A robot carries a forward camera on a light boom with two upright feet. This part ties those feet to the frame. Positions are from the centre line (x) and the rear row of frame clamps (y = 0, forward positive).

- Frame clamps: four flat pads, 30 × 10 mm, at x = ±68, y = 0 and 40, all at one height. Each has two M4 threads, 9 mm to either side of its centre along x.
- Boom feet: 92 × 8 mm, standing on top at y = −43 and 28, each with M4 threads at x = ±36, opening downward.
- The deck's edge is at y = −76, at the same height.
- Load: boom with camera, about 0.5 kg, with walking shocks.
- The boom must come off as one unit.
- 5 a year.

All pads lie at one height and all feet stand on one plane, so a flat plate does the job. It is laser-cut from 4 mm 6061, which needs no tooling for five a year.

The plate is 186 mm wide, enough to cover the outer clamp screws at x = ±77. It runs from y = −75 to 51, which leaves 1 mm to the deck.

Eight 4.5 mm holes take the clamp screws from above. Four more take the boom feet's screws from below. The boom is therefore built on the bench, and only the eight upper screws are undone to remove it, once the camera's cable is freed.

The rear foot stands 43 mm behind the nearest pads. With 0.5 kg to carry, 4 mm of plate is ample there.

A 92 × 40 mm window with 10 mm corners takes out metal between the two feet.

The model, in build123d:

```python
"""Boom base. y counts from the robot's centre: the rear row of frame clamps, y = 0 in the brief, lies at y = 411 here. The underside is z = 0."""

from build123d import *

CLEAR = {2: 2.2, 2.5: 2.9, 3: 3.4, 4: 4.5, 5: 5.5, 6: 6.6}
END_HIP_Y = 540
ROLL_OUTPUT_Y = 66
FACE_Z = 19
RING_T = 9
SHELF_SCREWS = (13, 53)
TUBE_X = 68
DECK_R = 10
CLAMP_W = 46
CAP_SCREW_X = 9
BOOM_D = 20
BOOM_POST_YS = (368, 439)
BOOM_PLATE_W = 92
BOOM_BASE_Y = 336
BOOM_BASE_END = 462
BOOM_BASE_T = 4
BOOM_FOOT_X = 36
RING_Z = FACE_Z - RING_T
MOUNT_Y = ROLL_OUTPUT_Y + RING_Z
SADDLE_YS = [END_HIP_Y - MOUNT_Y - z for z in SHELF_SCREWS]
SADDLE_SCREWS = [(s * TUBE_X + t * CAP_SCREW_X, y) for y in SADDLE_YS for s in (-1, 1) for t in (-1, 1)]
BOOM_FOOT_SCREWS = [(s * BOOM_FOOT_X, y) for y in BOOM_POST_YS for s in (-1, 1)]

with BuildPart() as base:
    with BuildSketch():
        with Locations((0, BOOM_BASE_Y)):
            RectangleRounded(2 * TUBE_X + CLAMP_W + 4, BOOM_BASE_END - BOOM_BASE_Y, 4, align=(Align.CENTER, Align.MIN))
        with Locations(*SADDLE_SCREWS, *BOOM_FOOT_SCREWS):
            Circle(CLEAR[4] / 2, mode=Mode.SUBTRACT)
        with Locations((0, sum(BOOM_POST_YS) / 2)):
            RectangleRounded(BOOM_PLATE_W, 2 * BOOM_D, DECK_R, mode=Mode.SUBTRACT)
    extrude(amount=BOOM_BASE_T)

result = base.part
```
